This pulley stands still at a robot's shoulder while the lower link swings 103° round it; its belt must turn a 37-tooth elbow pulley twice as far as the link. It sits on a bearing's inner ring, the datum face, with an 80 mm bore and ten M5 screws on a 97 mm circle; the outer ring turns beside it. The HTD 8M belt, 25 mm wide, runs 3.5 to 28.5 mm above the datum and pulls 2.77 kN at most. A 68 mm shaft passes through, with a 100 mm flange from 22 mm up, and a plate turns 32 mm up. That plate carries a 20 mm stop pin at 73 mm radius, reaching down to 9 mm. Seen from above and counted anticlockwise from one of the ten screws, it works between 32° and 135°. The pin must meet a urethane block, 19 wide, 20 high and 40° long, 3° past each end of the swing, with 3.6 kN. 20 a year.

Twice 37 gives 74 teeth and an outside diameter of 187 mm. That leaves room inside the rim for the end stop, so one turned and toothed piece of aluminium 6061-T6 does both jobs.

An 80 mm spigot centres it in the bearing. Only a 112 mm land touches the inner ring; the rest stands 1 mm higher and clears the turning outer ring. The screws hold a 15 mm web, in a 114 mm recess that also clears the shaft's flange. Ten M5 at 8 kN grip with 10 x 8,000 x 0.15 x 0.0485 = 580 N m, against 261 N m from the belt or 263 N m from the stop.

The stop groove is 26 mm wide, so a squeezed block can bulge 3.5 mm each way. It is 22 mm deep and runs through 205°: the swing, 11° at each end for the pin and its overrun, and two blocks. Between groove and tooth roots 3.9 mm of metal remains.

The model, in build123d:

```python
"""Shoulder pulley."""

import math
from collections import namedtuple
from build123d import *

def circle(count, diameter, first=0, centre=(0, 0)):
    """Points evenly spaced on a bolt circle."""
    return [polar(diameter / 2, first + 360 * k / count, centre) for k in range(count)]


def polar(radius, angle, centre=(0, 0)):
    return centre[0] + radius * math.cos(math.radians(angle)), centre[1] + radius * math.sin(math.radians(angle))


def tip(pulley):
    """Outside diameter of an HTD pulley."""
    pitch, count = PULLEYS[pulley]
    return round(count * pitch / math.pi - 2 * PITCH_LINE[pitch], 2)


RETRACTED, EXTENDED = 45, -58  # the lower link's angle from +x, where a screw stands; the stop pin is 90 degrees ahead of the link
FIT = 0.04
LEAD_IN = 0.5
CLEARANCE = {3: 3.4, 4: 4.5, 5: 5.5, 6: 6.6, 8: 9, 10: 11}
Stop = namedtuple("Stop", "radius groove depth pin angle width height")  # the last three are the block's
REACH_STOP = Stop(73, 26, 22, 20, 40, 19, 20)
OVERRUN = 3
PULLEYS = {"motor": (5, 24), "lift": (5, 60), "shoulder": (8, 74), "elbow": (8, 37), "post": (8, 24), "wrist": (8, 48), "idler": (8, 24)}
PITCH_LINE = {5: 0.57, 8: 0.69}
GROOVE = {5: (2.15, 1.55, 0.48), 8: (3.6, 2.6, 0.8)}
BELT_FLANGE = 6
SHOULDER_RING = (80, 165, 22, 97, 148, 10)
SHOULDER_INNER, SHOULDER_OUTER = (circle(SHOULDER_RING[5], d) for d in SHOULDER_RING[3:5])
SHOULDER_Z = 681
LOWER_BELT_Z = 706
SHOULDER_PULLEY_Z, SHOULDER_WEB = SHOULDER_Z + SHOULDER_RING[2], 15
SHOULDER_PULLEY = (-8, [(SHOULDER_RING[0] - FIT, 0), (112, 1), (tip("shoulder") + BELT_FLANGE, 3), (tip("shoulder"), 29)],
                   [(72, SHOULDER_WEB), (114, 29)], 0)


def outline(points, radius=0):
    """A polygon with rounded corners; a third number gives a corner its own radius."""
    with BuildSketch() as plan:
        Polygon(*[p[:2] for p in points], align=None)
        for p in points:
            if r := p[2] if len(p) > 2 else radius:
                fillet(plan.vertices().sort_by_distance((*p[:2], 0))[0], r)
    return plan.sketch


def sector(radius, start, end, width, corner=0):
    """A piece of a ring."""
    outer, inner = ([polar(radius + side * width / 2, a) for a in (start, (start + end) / 2, end)] for side in (1, -1))
    with BuildSketch() as plan:
        with BuildLine():
            ThreePointArc(*outer)
            Line(outer[2], inner[2])
            ThreePointArc(*inner[::-1])
            Line(inner[0], outer[0])
        make_face()
        if corner:
            fillet(plan.vertices(), corner)
    return plan.sketch


def pad(sketch, start, end, plane=Plane.XY, mode=Mode.ADD):
    extrude(plane.offset(start) * sketch, amount=end - start, dir=plane.z_dir, mode=mode)


def pocket(sketch, start, end, plane=Plane.XY):
    pad(sketch, start, end, plane, Mode.SUBTRACT)


def half_section(start, outside, inside, top_edge=LEAD_IN, bottom_edge=LEAD_IN):
    """The (radius, z) corners of a turned piece, anticlockwise, with a lead-in on each outside corner."""
    steps = lambda rows: [(d / 2, z) for (d, end), begin in zip(rows, [start] + [r[1] for r in rows]) for z in (begin, end)]
    corners = steps(outside) + steps(inside or [(0, outside[-1][1])])[::-1]
    points = []
    for k, (before, p, after) in enumerate(zip(corners[-1:] + corners, corners, corners[1:] + corners[:1])):
        convex = (p[0] - before[0]) * (after[1] - p[1]) > (p[1] - before[1]) * (after[0] - p[0])
        size = {0: bottom_edge, 2 * len(outside) - 1: top_edge}.get(k, LEAD_IN)
        if convex and p[0] and min(math.dist(p, before), math.dist(p, after)) > size + 0.4:
            points += [tuple(a + (b - a) * size / math.dist(p, q) for a, b in zip(p, q)) for q in (before, after)]
        else:
            points.append(p)
    return points


def spin(points, mode=Mode.ADD):
    revolve(Plane.XZ * outline(points), Axis.Z, mode=mode)


def turn(profile):
    spin(half_section(*profile))


def groove(pulley, offset=0):
    """The groove on +x as three arcs of three points, tip, root and tip, or a line that runs so far outside the metal."""
    (depth, root, edge), outside = GROOVE[PULLEYS[pulley][0]], tip(pulley) / 2
    middle, corner = outside - depth + root, outside - edge
    mouth = math.degrees(math.acos((middle ** 2 + corner ** 2 - (root + edge) ** 2) / (2 * middle * corner)))
    x, y = polar(corner, mouth)
    flank = math.degrees(math.atan2(-y, middle - x)) % 360 - 360
    side = [polar(edge + offset, a, (x, y)) for a in (flank, (flank + mouth) / 2, mouth)]
    return [[(x, -y) for x, y in side[::-1]], [(side[0][0], -side[0][1]), (middle - root + offset, 0), side[0]], side]


def teeth(pulley, start, end):
    count, outside = PULLEYS[pulley][1], tip(pulley)
    turned = lambda points, k: [polar(math.hypot(*p), math.degrees(math.atan2(p[1], p[0])) + 360 * k / count) for p in points]
    arcs = groove(pulley)
    arcs.append([arcs[2][2], polar(outside / 2, 180 / count), *turned(arcs[0][:1], 1)])
    with BuildSketch() as rim:
        Circle(outside / 2 + 1)
        with BuildLine():
            for k in range(count):
                for arc in arcs:
                    ThreePointArc(*turned(arc, k))
        make_face(mode=Mode.SUBTRACT)
    pocket(rim.sketch, start, end)


def above(z, points=((0, 0),)):
    return [Pos(x, y, z) for x, y in points]


def sink(spots, *section):
    """A round hole through (radius, depth) corners at each spot."""
    corners = [(0, 0, 0)] + [(r, 0, -depth) for r, depth in section]
    tool = Solid.revolve(Face(Wire.make_polygon(corners)), 360, Axis.Z)
    with Locations(*spots):
        add(tool, mode=Mode.SUBTRACT)


def drill(spots, diameter, depth):
    sink(spots, (diameter / 2, 0), (diameter / 2, depth), (0, depth))


def clear(spots, size, depth):
    drill(spots, CLEARANCE[size], depth)


PIN_ANGLE = round(math.degrees(REACH_STOP.pin / 2 / REACH_STOP.radius)) + OVERRUN
REACH_BLOCKS = (90 + EXTENDED - PIN_ANGLE - REACH_STOP.angle, 90 + RETRACTED + PIN_ANGLE)

top = SHOULDER_PULLEY[1][-1][1]
with BuildPart() as part:
    turn(SHOULDER_PULLEY)
    teeth("shoulder", LOWER_BELT_Z - SHOULDER_PULLEY_Z, top)
    pocket(sector(REACH_STOP.radius, REACH_BLOCKS[0], REACH_BLOCKS[1] + REACH_STOP.angle, REACH_STOP.groove, 3.5), top - REACH_STOP.depth, top)
    clear(above(SHOULDER_WEB, SHOULDER_INNER), 5, SHOULDER_WEB)

result = part.part
```
